Design the piece that joins a servo motor to a planetary reducer, on one horizontal axis. Heights count from the reducer's end face toward the motor.

- Reducer: spigot 44 mm across and 4 high; four M5 threads, 12 deep, on a 58 mm circle at 45° to the sides. Its input hub, 36 mm across, stands up to 24 and has a keyed bore 33 deep.
- A set screw in the hub, at height 14, must be reached with a key from above after assembly.
- Motor: flange 80 mm square and 9 thick, four holes for M6 on a 90 mm circle at 45°; pilot 70 mm across and 3 high; shaft 19 mm, 35 long.
- Two cable ties with M4 screw eyes must be held on the upper side.
- Load: 7.2 N m peak, and a motor of 3.6 kg that hangs free.
- Made 600 times a year; dry, inside a closed housing.

The thickness comes first. The hub's bore ends 9 mm below the reducer's face, and the motor's pilot must clear the hub at 24. At 28 mm thick the shaft's tip stops 2 mm short of the bore's floor, and the pilot stays 1 mm off the hub.

The block is 82 mm square, milled from 6061-T6. Its bore of 44.04 mm and its recess of 70.04 mm, 4 deep, are cut in one set-up from the motor's side, so that reducer and motor share an axis.

The M5 heads sink into 9.5 mm counterbores down to height 16 and lie under the motor's pilot. The motor bolts into four M6 threads, 13 deep. An 8 mm hole in the upper side lets the key reach the set screw, and an M4 thread 22 mm to each side of it takes a cable tie.

The part in CadQuery (millimetres):

```python
"""Motor adapter."""

from math import cos, radians, sin, tan
import cadquery as cq

LEAD_IN = 0.5
CLEARANCE = {3: 3.4, 4: 4.5, 5: 5.5, 6: 6.6}
PITCH = {3: 0.5, 4: 0.7, 5: 0.8, 6: 1, 8: 1.25, 10: 1.5}
REDUCER_SPIGOT = 44
ADAPTER_PCD = 58
MOTOR_PILOT = 70
MOTOR_PCD = 90
ADAPTER_SIDE, ADAPTER_THICK, ADAPTER_CORNER, CLAMP_SCREW_Z = 82, 28, 4, 14
CORNERS = (45, 135, 225, 315)
TIE_SCREW_X = 22


def polar(radius, angles):
    return [(radius * cos(radians(a)), radius * sin(radians(a))) for a in angles]


def turned(points):
    """A solid of revolution about Z from (radius, height) corners."""
    return cq.Workplane("XZ").polyline(points).close().revolve(360, (0, 0), (0, 1))


def tapped(d, depth, pitch=None):
    """A blind thread from z = 0 downward, with its core hole three pitches deeper."""
    pitch = pitch or PITCH[d]
    core, end = (d - pitch) / 2, depth + 3 * pitch
    return turned([(0, 0), (d / 2, 0), (d / 2, -depth), (core, -depth), (core, -end), (0, -end - core * tan(radians(20)))])


bore, pilot, top = REDUCER_SPIGOT / 2 + 0.02, MOTOR_PILOT / 2 + 0.02, ADAPTER_THICK

adapter = (
    cq.Workplane("XY")
    .box(ADAPTER_SIDE, ADAPTER_SIDE, ADAPTER_THICK, centered=(True, True, False))
    .edges("|Z")
    .fillet(ADAPTER_CORNER)
    .cut(turned([(0, 0), (bore + LEAD_IN, 0), (bore, LEAD_IN), (bore, top - 4), (pilot, top - 4), (pilot, top - LEAD_IN), (pilot + LEAD_IN, top), (0, top)]))
    .faces(">Z")
    .workplane(origin=(0, 0, top))
    .pushPoints(polar(ADAPTER_PCD / 2, CORNERS))
    .cboreHole(CLEARANCE[5], 9.5, top - 16)
)

motor_threads = (
    cq.Workplane("XY", origin=(0, 0, top))
    .pushPoints(polar(MOTOR_PCD / 2, CORNERS))
    .eachpoint(tapped(6, 13).val(), useLocalCoordinates=True)
)

# way for the key to the hub's set screw
key_way = cq.Workplane("ZX", origin=(0, 0, CLAMP_SCREW_Z)).circle(8 / 2).extrude(ADAPTER_SIDE)

tie_threads = (
    cq.Workplane("ZX", origin=(0, ADAPTER_SIDE / 2, CLAMP_SCREW_Z))
    .pushPoints([(0, -TIE_SCREW_X), (0, TIE_SCREW_X)])
    .eachpoint(tapped(4, 8).val(), useLocalCoordinates=True)
)

result = adapter.cut(motor_threads).cut(key_way).cut(tie_threads)
```
